An air conditioner of up to 35 kg goes into a 450 x 750 mm door cut-out from the cabinet side and hangs there by a frame round its 446 x 746 mm case; this part is one upright member, and 4,000 are needed a year. Measured from mid-height, the case has M4 nuts at ±115 and ±345 mm, 12 mm in front of the door seat, while the door has M5 bolts at ±107.5 and ±222.5 mm and the outdoor hood's M5 screws come at 0 and ±317.5 mm, all 12 mm outside the case wall. Each bolt carries 25 N, sealing foam on the seat pushes with 0.37 N/mm, the cover's rim ends 22 mm in front of the seat, and the part must be earthed through its case screws and pass that earth on to the hood through the hood's screws.

Loads are small here; the narrow cut-out decides the shape. There are only 2 mm between case and door, too little for a sheet and screw heads. The leg on the case therefore points into the cabinet, and nothing of this part enters the cut-out.

It is an angle of 20 x 20 mm, 746 mm long, laser-cut and folded from 1.5 mm galvanised steel DX51D. The 20 mm leg stops 2 mm short of the cover's rim. Even as a flat strip the seat would bow only 0.37 x 115⁴ / (384 x 210,000 x 5.6) = 0.14 mm between fixings, and the fold stiffens it further.

The door bolts get slots of 9 x 6 mm, long way across, so an M5 bolt may lie (9 - 5) / 2 = 2 mm off its row. Hood screws have 6 mm holes. The M4 holes are 5 mm, because a bend lies between them and the seat. The powder coat leaves bare lands under the case screws, which carry earth, and on the cabinet side of the seat under the 11 mm washers of the hood screws, which pass it on to the hood.

The model, in CadQuery:

```python
"""Side flange."""

import cadquery as cq

T_HEAVY = 1.5  # the sheet; the inside bend radius is one thickness
M4_WIDE = 5  # clearance where the holes lie across bends
CASE_H = 746
FLANGE = 20  # both legs of the mounting angles
FLANGE_Y = 37  # from the cover's outer face to the face that seats on the door
FLANGE_HOLE = 12  # from the case
FLANGE_SLOT = (9, 6)
FLANGE_SLOTS_Z = (-222.5, -107.5, 107.5, 222.5)
HOOD_SCREW_HOLE = 6
ANGLE_SCREW_Y = 25  # from the cover's outer face to the case screws
ANGLE_SCREWS_Z = (-345, -115, 115, 345)
HOOD_SCREWS_Z = (-317.5, 0, 317.5)


def flange_angle(length, screws_at):
    """Along x, with the face that lies on the case on z = 0 and the face that seats on the door on y = 0."""
    return (
        cq.Workplane("YZ")
        .moveTo(-FLANGE, 0)
        .lineTo(-2 * T_HEAVY, 0)
        .tangentArcPoint((0, 2 * T_HEAVY), relative=False)
        .lineTo(0, FLANGE)
        .lineTo(-T_HEAVY, FLANGE)
        .lineTo(-T_HEAVY, 2 * T_HEAVY)
        .tangentArcPoint((-2 * T_HEAVY, T_HEAVY), relative=False)
        .lineTo(-FLANGE, T_HEAVY)
        .close()
        .extrude(length / 2, both=True)
        .copyWorkplane(cq.Workplane("XY"))
        .pushPoints([(x, ANGLE_SCREW_Y - FLANGE_Y) for x in screws_at])
        .circle(M4_WIDE / 2)
        .cutThruAll()
    )


angle = (
    flange_angle(CASE_H, ANGLE_SCREWS_Z)
    .copyWorkplane(cq.Workplane("XZ"))
    .pushPoints([(x, FLANGE_HOLE) for x in HOOD_SCREWS_Z])
    .circle(HOOD_SCREW_HOLE / 2)
    .cutThruAll()
    .copyWorkplane(cq.Workplane("XZ"))
    .pushPoints([(x, FLANGE_HOLE) for x in FLANGE_SLOTS_Z])
    .slot2D(*FLANGE_SLOT, angle=90)
    .cutThruAll()
)

result = angle
```
